- Job: steady the free end of a 12 mm ball screw in a small mill, and stop the nut if it overruns.
- Datum: screw axis; mounting face 20 below it, with two M5 threads 37 apart, 7 behind the face that the nut approaches.
- The tail bearing is sealed, 6 × 19 × 6, fixed along the shaft by a shoulder and a clip. Its near side lies 6 from the face that the nut approaches.
- The screw is held lengthwise at its other end, up to 214 away, and may warm by 20 K.
- A stop ring, 20 × 26 × 5, is glued to the near face; the nut can press on it with 2,800 N.
- Room: 52 wide, 17 along the screw. Chips and mist. 400 a year.

A screw that warms by 20 K grows 214 × 0.0000115 × 20 = 0.05 mm. If this end were fixed too, that growth would load the bearings. So the bore is a plain 19 mm right through, without shoulder or cap, and the bearing's outer ring slides in it. Bored to H7, it leaves the ring 0 to 0.03 mm of play. One through bore is also the simplest to make.

The block is milled from C45 and blackened, 50 mm wide and 14 mm long. The bearing has 6 mm of bore before it and 2 mm behind.

A boss 26 mm wide rises 15 mm above the axis, which backs the whole stop ring. At 2,800 N the ring's 217 mm² press on it with 13 MPa. A 0.5 mm lead-in opens the bore to 20 mm at the face, just the ring's own bore.

Two ears take M5 screws from above with sunk heads, outside the boss, so that a key reaches them.

CAD program (CadQuery, mm):

```python
"""Floating support. The origin is on the screw's axis, in the face that the nut approaches; z runs away from the nut, and y down to the mounting face."""

import cadquery as cq

LEAD_IN = 0.5
SUPPORT_W, SUPPORT_H, SUPPORT_EAR, SUPPORT_TOP, SUPPORT_BOSS, SUPPORT_HOLES = 50, 20, 7, 15, 26, 37
FLOATING_L = 14
TAIL_BEARING = (6, 19, 6)

CLEARANCE = {3: 3.4, 4: 4.5, 5: 5.5, 6: 6.6, 8: 9}
COUNTERBORE = {3: 6.2, 4: 7.5, 5: 9.5, 6: 11, 8: 14}


def support_body(length):
    ears = cq.Workplane("XY", origin=(0, -SUPPORT_EAR, 0)).box(
        SUPPORT_W, SUPPORT_EAR + SUPPORT_H, length, centered=(True, False, False)
    )
    boss = cq.Workplane("XY", origin=(0, -SUPPORT_TOP, 0)).box(
        SUPPORT_BOSS, SUPPORT_TOP, length, centered=(True, False, False)
    )
    return ears.union(boss)


support = (
    support_body(FLOATING_L)
    .faces(">Z")
    .workplane(origin=(0, 0, 0))
    .hole(TAIL_BEARING[1])
    .faces("<Z")
    .edges("%CIRCLE")
    .chamfer(LEAD_IN)
)

# Clearance holes for a pattern of screws, with their counterbores.
support = (
    support.copyWorkplane(cq.Workplane("XZ", origin=(0, -SUPPORT_EAR, FLOATING_L / 2)))
    .pushPoints([(-SUPPORT_HOLES / 2, 0), (SUPPORT_HOLES / 2, 0)])
    .cboreHole(CLEARANCE[5], COUNTERBORE[5], 5.5)
)

result = support
```
